A drone lowers parcels on a 1 mm cord, 32 m long. This part stores the cord and winds it. Datum: middle of the winding, z along the axis; mm.

- Bearings 12 × 21 × 5 stand from z 12 to 17 on both sides. Their holders' inner faces are at ±12.
- An 8 mm drive shaft with a flat comes from −z and ends at 0.5.
- A sensor reads a magnet, 6 × 3, whose face must be at z 22.
- A floor plate lies 36 from the axis.
- The drive gives 2.8 N m, and 80 N must be lifted even with the winding full.
- A coupling slips at 3.3 N m; the cord's pull must then stay under 220 N.
- About 2 m of cord always stays on.
- Wet, salty cord. 30 a year.

The two torques set the diameters. 3.3 N m under 220 N needs at least 15 mm to the cord's centre; a core of 30 gives 15.5, so 213 N. 2.8 N m for 80 N allows 35 mm; a full winding of 60 has 29.5. Between them 15 layers of 16 turns hold about 240 × 141 mm = 34 m, enough for 32.

Flanges of 70 stand 5 mm above the winding and clear the floor by 1 mm. At 2.5 mm thick they leave 1.5 to the bearing holders, bridged by shoulders of 14.5 that touch only the inner rings.

I turn it in one piece from 6061-T6, so core and both journals run true. The journals are 12.01 for a light press fit. One is bored 8 mm for the shaft; the other runs on to z 22 with a pocket for the magnet. An M5 hole in the core takes a set screw onto the shaft's flat. Beyond the shaft's end a 2.5 mm cross hole ties the cord.

Left bare, the aluminium would pit under the wet, salty cord, soonest where it touches the stainless shaft and set screw. So the spool is anodised 0.015 thick and sealed, in the bore and the M5 thread too. The coat closes the bore by about 0.01, so I have it reamed to 8.01 first. The journals are masked and stay at 12.01; a conversion coat under 0.001 thick and waterproof grease guard them instead, under the bearings and beyond. The set screw goes in with thread-locker, which seals any scratch in the thread's coat.

The part in build123d (millimetres):

```python
"""Spool. Along z; the drive shaft comes from -z, the magnet, poled across, sits at +z.
The line is tied through the core by a leader that parts at 150 N, and twenty turns stay on at full pay-out.
A snagged line slips the coupler, runs off and breaks the leader, with or without power."""

from build123d import *

SPOOL_D = 70
CORE_D = 30
SPOOL_W = 16
SPOOL_CHEEK = 2.5
JOURNAL_D = 12
BEARING_W = 5
BEARING_X = 12
DRIVE_D = 8
DRIVE_SEAT = 0.5
SENSOR_END = 22
CORE_SCREW_X, ANCHOR_X, ANCHOR_HOLE = -4, 5.5, 2.5
MAGNET_D = 6
MAGNET_H = 3
BASE = (Align.CENTER, Align.CENTER, Align.MIN)


def half_section(points):
    """The face (radius, z) that a turned piece is revolved from."""
    return Face(Wire.make_polygon([(r, 0, z) for r, z in points]))


def at(x, y, z, way=(0, 0, 1)):
    """A place whose z points that way."""
    return Location(Plane((x, y, z), z_dir=way))


LEFT = (-1, 0, 0)
SPOOL_SHOULDER_D, JOURNAL_FIT = 14.5, JOURNAL_D + 0.01  # m5; masked when the spool is anodised, all other sizes are with the coat on
JOURNAL_END = BEARING_X + BEARING_W + 0.5

cheek, seat, bore = SPOOL_W / 2 + SPOOL_CHEEK, MAGNET_D / 2 + 0.05, DRIVE_D / 2
side = [(CORE_D / 2, SPOOL_W / 2), (SPOOL_D / 2, SPOOL_W / 2), (SPOOL_D / 2, cheek), (SPOOL_SHOULDER_D / 2, cheek), (SPOOL_SHOULDER_D / 2, BEARING_X), (JOURNAL_FIT / 2, BEARING_X)]
with BuildPart() as spool:
    revolve(half_section([
        *side, (JOURNAL_FIT / 2, SENSOR_END - 0.5), (JOURNAL_FIT / 2 - 0.5, SENSOR_END), (seat, SENSOR_END), (seat, SENSOR_END - MAGNET_H), (0, SENSOR_END - MAGNET_H),
        (0, DRIVE_SEAT), (bore, DRIVE_SEAT), (bore, 0.5 - JOURNAL_END), (bore + 0.5, -JOURNAL_END), (JOURNAL_FIT / 2 - 0.5, -JOURNAL_END), (JOURNAL_FIT / 2, 0.5 - JOURNAL_END),
        *[(r, -z) for r, z in reversed(side)]]), Axis.Z)
    with Locations(at(0, 0, CORE_SCREW_X, LEFT)):
        Cylinder(2.5, CORE_D / 2, align=BASE, mode=Mode.SUBTRACT)  # M5
    with Locations(at(0, 0, ANCHOR_X, LEFT)):
        Cylinder(ANCHOR_HOLE / 2, CORE_D, mode=Mode.SUBTRACT)

result = spool.part
```
